Frame of a small steering servo; it locates every axis. Datum: base z = 0, mid-length x = 0, +x toward the lead, axes on y = 0.

- Floor cover below z = 1.4, with a lip inside the frame's walls up to 2.3; gear cover above 15.7, its rim 0.8 thick round the deck; both 36 × 15.2 mm; 1.6 mm screws at (±16.1, ±5.7).
- Motor, from below: x = -9.75, 12 mm can, flats 10 apart facing x, front at z = 17, nose 4 × 0.6, 3.5 mm pinion up to 19.3.
- Potentiometer, from below: x = 5.9, 9.5 square, 5.6 deep, top face at 15.8.
- Output shank: 4.2 mm, x = 5.9; its gear rests at 19.15.
- Gear pins, 1.2 mm: x = -2.5, foot at 15.0; x = -10.15, foot at 20.2.
- First pin's wheel: 12.15 across, z = 18.0 to 18.8.
- Second pin's gear: hollow, 5.9 inside, rests at 22.5.
- Lead relief: neck 5.4 wide, z = 1.4 to 4.2, +x wall.

Stall puts 48 N on the output mesh. 300,000 a year.

All gear centres depend on this one piece, so it must not swell: glass-filled PBT, injection moulded. I part it at the upper seam and core it from both sides of a 2 mm deck, thinned to 0.8 over the motor.

The second pin stands almost over the motor's shaft. Its socket therefore sits in a tower whose foot is hollow for the pinion and open toward the first wheel. The tower is 5.6 mm across at the foot and 3.8 above, inside the hollow gear.

Pin sockets are 1.24 mm, clear of the pins, with three tapered ribs that grip by 0.04 at the floor; a full press fit could crack the plastic. Ribs also take up the play of motor and potentiometer. Two hooks with 0.3 mm barbs hold the potentiometer up, and windows through the deck let the mould form them without slides. The motor pocket runs out to the lower rim so that it draws, which thins the side walls there to 0.9 mm.

The part in CadQuery (millimetres):

```python
"""Middle case."""

import math
import cadquery as cq

CASE_L, CASE_W, CORNER_R, EDGE_R, BLEND_R = 36, 15.2, 1.2, 0.3, 0.15
LOWER_SEAM, UPPER_SEAM = 1.4, 15.7
COVER_WALL = 1.5
CASE_WALL = 1.5
POCKET_WALL = 2
THIN_WALL = 0.8
RIB = 0.9
DECK_Z = 17.8
DECK_T = 2
POCKET_Z = 2.6
LEAD_IN = 0.3
ROOT_R = 0.3
PLAY = 0.05
DRAFT, LEAST_DRAFT, SHUT_OFF = 1, 0.6, 3
SCREW_GRID = (32.2, 11.4)
CLEAR_D = 1.9
POST_R, CHAMBER_POST_R = 1.7, 2.1
CENTRES = (7.25, 7.65, 7.65, 8.4)  # stage by stage
MOTOR_PINION_D, WHEEL_1_D = 3.5, 12.15  # diameters over the tips
FACES, PINION_L = (0.8, 1.1, 2.1, 2.85), 1.5  # width in mesh, stage by stage; length of the motor's pinion
WHEEL_GAP = 0.35
DECK_GAP = 0.2
GEAR_PLAY = 0.04
TIP_ROOM = 0.2
GEAR_RIM = 0.9
THRUST_D = 3
PIN_D, CENTRE_PIN_L, SECOND_PIN_L, PIN_TOP = 1.2, 11.8, 6.6, 26.8
PIN_PRESS = 0.04
PIN_PLAY = 0.02
CENTRE_BOSS_D = 3.4
TOWER_D, TOWER_FOOT_D = 3.8, 5.6
OUTPUT_X = 5.9
SHANK_D = 4.2
JOURNAL_PLAY = 0.12
SADDLE_D = 6.4
MOTOR_D = 12
MOTOR_FLATS = 10
NOSE_D = 4
MOTOR_PLAY, END_ROOM, MOTOR_GRIP = 0.1, 0.45, (4.4, 6)  # round the can; beyond its shaft; spacing and length of the crush ribs
POT_W = 9.5
POT_H = 5.6
HOOK_W, BARB, BARB_H, LATCH_PLAY = 3.4, 0.3, 1.3, 0.15
CRUSH_R, CRUSH = (0.1, 0.2), 0.05  # crush ribs take the play out of the potentiometer's body and the motor
LEAD_Z = 2.8
NOTCH = (5.4, 2 * (LEAD_Z - LOWER_SEAM))


def lean(height, angle=LEAST_DRAFT):
    return height * math.tan(math.radians(angle))


FIRST_Z = DECK_Z + DECK_GAP
SECOND_Z = FIRST_Z + FACES[0] + WHEEL_GAP
FOURTH_Z = SECOND_Z + FACES[1] + WHEEL_GAP
THIRD_Z = FOURTH_Z + FACES[3] + WHEEL_GAP
PINION_ROOM_TOP = DECK_Z + PINION_L + END_ROOM
TOWER_TOP = THIRD_Z - WHEEL_GAP - GEAR_RIM - PLAY
SADDLE_TOP = SECOND_Z
CENTRE_PIN_X = OUTPUT_X - CENTRES[3]
SECOND_PIN_X, MOTOR_X = CENTRE_PIN_X - CENTRES[1], CENTRE_PIN_X - CENTRES[0]
MOTOR_Z = DECK_Z - THIN_WALL
POT_Z = DECK_Z - DECK_T
CHAMBER_TOP = UPPER_SEAM - COVER_WALL
END_WALL_X = CASE_L / 2 - CASE_WALL + lean(CHAMBER_TOP - LOWER_SEAM)  # inner face of the end wall, at the rim
HOOK_X, HOOK_Z = POT_W / 2 + PLAY, POT_Z - POT_H - LATCH_PLAY


def level(z, x=0):
    return cq.Workplane("XY", origin=(x, 0, z))


def polar(radius, angle):
    return radius * math.cos(math.radians(angle)), radius * math.sin(math.radians(angle))


def rounded(length, width, radius):
    return cq.Sketch().rect(length, width).vertices().fillet(radius).reset()


def flatted(diameter, flats, rotation=0):
    """A circle with two flats, which face along y until it is turned."""
    return cq.Sketch().circle(diameter / 2).rect(2 * diameter, flats, rotation, mode="i")


def plan(inset, post_r):
    """The case's outline drawn in by inset, less the four corners round the screws."""
    post = rounded(CASE_W / 2 + 2 * post_r, CASE_W / 2 + 2 * post_r, post_r)
    return (
        cq.Sketch()
        .rect(CASE_L - 2 * inset, CASE_W - 2 * inset)
        .rarray(SCREW_GRID[0] + CASE_W / 2, SCREW_GRID[1] + CASE_W / 2, 2, 2)
        .each(lambda loc: post.moved(loc), mode="s")
        .reset()
        .vertices(">X or <X or >Y or <Y")
        .fillet(BLEND_R)
        .reset()
    )


def lofted(sections, x=0, ruled=False):
    """A body through sections (z, outline), each centred on the upright through (x, 0)."""
    outlines = [outline.reset().moved(cq.Location((x, 0, z))) for z, outline in sections]
    return cq.Workplane("XY").placeSketch(*outlines).loft(ruled=ruled)


def turned(corners, x=0, y=0):
    """A round body about the upright through (x, y), from its corners (radius, z) or (radius, z, rounding)."""
    points = [corner[:2] for corner in corners]
    section = cq.Sketch().polygon(points + points[:1])
    for corner in corners:
        if len(corner) > 2:
            nearest = cq.selectors.NearestToPointSelector((corner[0], corner[1], 0))
            section = section.reset().vertices(nearest).fillet(corner[2])
    return cq.Workplane("XZ").placeSketch(section.reset()).revolve(360, (0, 0, 0), (0, 1, 0)).translate((x, y, 0))


def socket(diameter, mouth, floor, x=0, y=0, lead_in=LEAD_IN):
    """A round hole from z = mouth to z = floor, with a lead-in."""
    step = math.copysign(lead_in, floor - mouth)
    return turned([(0, mouth), (diameter / 2 + lead_in, mouth), (diameter / 2, mouth + step), (diameter / 2, floor), (0, floor)], x, y)


def crush_ribs(spacing, gap, z0, z1, x=0, rotation=0):
    """Four tapered ribs, two on each side of a part that is gap wide; they bite deepest at z1."""
    section = [(0, z0), (CRUSH_R[0], z0), (CRUSH_R[1], z1), (0, z1)]
    return [
        turned(section, sx * spacing / 2, sy * (gap / 2 + CRUSH_R[1] - CRUSH))
        .rotate((0, 0, 0), (0, 0, 1), rotation)
        .translate((x, 0, 0))
        for sx in (-1, 1) for sy in (-1, 1)
    ]


def pin_socket(mouth, floor, x):
    """A blind hole that is clear of its gear pin, and three tapered crush ribs that grip it; they bite deepest at the floor."""
    bore_r, mouth_r, rib_r = (PIN_D + GEAR_PLAY) / 2, PIN_D / 2 + LEAD_IN, CRUSH_R[1]
    rib = [(0, floor), (rib_r, floor), (rib_r - PIN_PRESS / 2, mouth), (0, mouth)]
    hole = level(floor).circle(bore_r).extrude(mouth - floor)
    for angle in (60, 180, 300):
        hole = hole.cut(turned(rib, *polar((PIN_D - PIN_PRESS) / 2 + rib_r, angle)))
    hole = hole.union(turned([(0, mouth), (mouth_r, mouth), (0, mouth - mouth_r)]))
    return hole.translate((x, 0, 0))


def screw_places():
    return [(sx * SCREW_GRID[0] / 2, sy * SCREW_GRID[1] / 2) for sx in (-1, 1) for sy in (-1, 1)]


def gear_1_room():
    radius = WHEEL_1_D / 2 + TIP_ROOM - PLAY
    return turned([(0, DECK_Z), (radius, DECK_Z), (radius + lean(TOWER_TOP - DECK_Z), TOWER_TOP), (0, TOWER_TOP)], CENTRE_PIN_X)


def pinion_room():
    """The deck's seat for the motor's nose, and the room for the pinion in the tower's foot."""
    nose_r, room_r, top = (NOSE_D + PIN_PLAY) / 2, MOTOR_PINION_D / 2 + TIP_ROOM, PINION_ROOM_TOP
    return turned([(0, MOTOR_Z), (nose_r + LEAD_IN, MOTOR_Z), (nose_r, MOTOR_Z + LEAD_IN / 2), (nose_r, DECK_Z), (room_r + PLAY, DECK_Z), (room_r, top), (0, top)], MOTOR_X)


def hook_pair(section):
    """A section on each side of the potentiometer, as wide as the hooks, which widen toward their roots."""
    height = DECK_Z - HOOK_Z + BARB_H
    width = (
        cq.Workplane("YZ", origin=(0, 0, DECK_Z - height / 2))
        .placeSketch(cq.Sketch().trapezoid(HOOK_W, height, 90 - SHUT_OFF, angle=180))
        .extrude(POT_W, both=True)
    )
    return (
        cq.Workplane("XZ")
        .polyline(section)
        .close()
        .extrude(HOOK_W, both=True)
        .mirror("YZ", union=True)
        .intersect(width)
        .translate((OUTPUT_X, 0, 0))
    )


def hook_windows():
    """The mould reaches the hooks' barbs through the deck."""
    return hook_pair([(HOOK_X, HOOK_Z), (HOOK_X, DECK_Z), (HOOK_X - RIB - lean(DECK_Z - HOOK_Z, SHUT_OFF), DECK_Z), (HOOK_X - RIB, HOOK_Z)])


case = lofted([(z, rounded(CASE_L - 2 * inset, CASE_W - 2 * inset, CORNER_R))
               for z, inset in ((LOWER_SEAM, lean(UPPER_SEAM - LOWER_SEAM)), (UPPER_SEAM, 0))])

# The deck rises into the top cover and locates it
deck_lean = lean(DECK_Z - UPPER_SEAM, DRAFT)
case = case.union(lofted([(z, plan(THIN_WALL + PLAY + inset, POST_R + PLAY + inset))
                          for z, inset in ((UPPER_SEAM, 0), (DECK_Z - LEAD_IN, deck_lean), (DECK_Z, deck_lean + LEAD_IN / 2))], ruled=True))

# Lower chamber
case = case.cut(lofted([(z, plan(CASE_WALL + inset, CHAMBER_POST_R + inset))
                        for z, inset in ((LOWER_SEAM, -lean(CHAMBER_TOP - LOWER_SEAM)), (CHAMBER_TOP, 0))]))

# Motor pocket, with the boss of the centre pin on its wall; its flats key the can and its ribs grip it
pocket_end = MOTOR_X + MOTOR_FLATS / 2 + POCKET_WALL + MOTOR_PLAY
pocket_l = pocket_end + CASE_L / 2 - THIN_WALL
case = case.union(
    level(CHAMBER_TOP, pocket_end - pocket_l / 2)
    .rect(pocket_l, CASE_W - 2 * THIN_WALL)
    .extrude(POCKET_Z - CHAMBER_TOP, taper=LEAST_DRAFT)
)
case = case.cut(lofted([(z, plan(THIN_WALL + COVER_WALL + inset, POST_R + COVER_WALL + inset)
                         .push([(pocket_end + inset - CASE_L / 2, 0)])
                         .rect(CASE_L, CASE_W, mode="s"))
                        for z, inset in ((CHAMBER_TOP, 0), (POT_Z, deck_lean))]))
case = case.union(
    level(POT_Z, CENTRE_PIN_X)
    .circle(CENTRE_BOSS_D / 2)
    .extrude(PIN_TOP - CENTRE_PIN_L - COVER_WALL - POT_Z, taper=DRAFT)
)

# The pocket's mouth is wider than the chamber, and runs out through the side walls to the rim
mouth_play = MOTOR_PLAY + lean(MOTOR_Z - POCKET_Z)
rim_play = mouth_play + LEAD_IN + lean(POCKET_Z - LOWER_SEAM)
case = case.cut(lofted([(z, flatted(MOTOR_D + 2 * play, MOTOR_FLATS + 2 * play, 90))
                        for z, play in ((LOWER_SEAM, rim_play), (POCKET_Z, mouth_play + LEAD_IN), (POCKET_Z + 2 * LEAD_IN, mouth_play), (MOTOR_Z, MOTOR_PLAY))],
                       MOTOR_X, ruled=True))
for rib in crush_ribs(MOTOR_GRIP[0], MOTOR_FLATS, MOTOR_Z - MOTOR_GRIP[1], MOTOR_Z, MOTOR_X, 90):
    case = case.union(rib)

# Tower for the second pin, open toward gear 1
foot_r, tower_r, foot_top = TOWER_FOOT_D / 2, TOWER_D / 2, PINION_ROOM_TOP + THIN_WALL
tower = turned([(0, DECK_Z), (foot_r, DECK_Z), (foot_r - PLAY, foot_top, ROOT_R), (tower_r, foot_top, ROOT_R), (tower_r - PLAY, TOWER_TOP, BLEND_R), (0, TOWER_TOP)], SECOND_PIN_X)
case = case.union(tower.cut(gear_1_room()))
case = case.cut(pinion_room())
case = case.cut(pin_socket(TOWER_TOP, PIN_TOP - SECOND_PIN_L, SECOND_PIN_X))

# Gear 1 runs on a boss, which holds its wheel clear of the deck
case = case.union(level(DECK_Z, CENTRE_PIN_X).circle(THRUST_D / 2).extrude(DECK_GAP - PLAY))
case = case.cut(pin_socket(FIRST_Z - PLAY, PIN_TOP - CENTRE_PIN_L, CENTRE_PIN_X))

# The output gear stands on a saddle, open toward gear 1, and its shank runs in saddle and deck
saddle = cq.Sketch().circle(SADDLE_D / 2).push([(-3 * SADDLE_D / 4, 0)]).rect(SADDLE_D, SADDLE_D, mode="s").reset()
case = case.union(level(DECK_Z, OUTPUT_X).placeSketch(saddle).extrude(SADDLE_TOP - DECK_Z))
case = case.cut(socket(SHANK_D + JOURNAL_PLAY, SADDLE_TOP, POT_Z, OUTPUT_X))

# Pocket that guides and keys the potentiometer, slit for the two hooks that hold it up; its ribs grip it
mouth_x = HOOK_X + lean(POT_Z - POCKET_Z)
halves = ((POCKET_Z, mouth_x + LEAD_IN), (POCKET_Z + 2 * LEAD_IN, mouth_x), (POT_Z, HOOK_X))
pocket = (
    level(POT_Z, OUTPUT_X)
    .rect(2 * (HOOK_X + POCKET_WALL + MOTOR_PLAY), CASE_W - 2 * THIN_WALL - 2 * EDGE_R)
    .extrude(POCKET_Z - POT_Z, taper=LEAST_DRAFT)
    .cut(lofted([(z, rounded(2 * half, 2 * half, ROOT_R)) for z, half in halves], OUTPUT_X, ruled=True))
    .cut(lofted([(z, cq.Sketch().rect(CASE_L, HOOK_W + 2 * (RIB + LEAD_IN + half - HOOK_X))) for z, half in halves], OUTPUT_X, ruled=True))
)
case = case.union(pocket)
for rib in crush_ribs(2 * POT_W / 3, POT_W, POT_Z - POT_H, POT_Z, OUTPUT_X):
    case = case.union(rib)
barb_x, tip_z = POT_W / 2 - BARB, HOOK_Z - BARB_H
case = case.union(hook_pair([(HOOK_X, POT_Z), (HOOK_X, HOOK_Z), (barb_x, HOOK_Z), (barb_x, HOOK_Z - BARB), (HOOK_X + TIP_ROOM, tip_z),
                             (HOOK_X + THIN_WALL - PLAY, tip_z), (HOOK_X + THIN_WALL + PLAY, POT_Z - ROOT_R), (HOOK_X + THIN_WALL + PLAY + ROOT_R, POT_Z)]))
case = case.cut(hook_windows())

# Notch for the strain relief
case = case.cut(
    cq.Workplane("YZ", origin=(END_WALL_X - 1, 0, LEAD_Z))
    .placeSketch(cq.Sketch().trapezoid(NOTCH[0] + 2 * PLAY, NOTCH[1], 90 - DRAFT))
    .extrude(CASE_WALL + 1)
)

# Screw holes, cored from both ends
middle, taper = (LOWER_SEAM + UPPER_SEAM) / 2, lean((UPPER_SEAM - LOWER_SEAM) / 2)
for x, y in screw_places():
    case = case.cut(turned([(0, LOWER_SEAM), (CLEAR_D / 2 + taper / 2, LOWER_SEAM), (CLEAR_D / 2 - taper / 2, middle), (CLEAR_D / 2 + taper / 2, UPPER_SEAM), (0, UPPER_SEAM)], x, y))

result = case
```
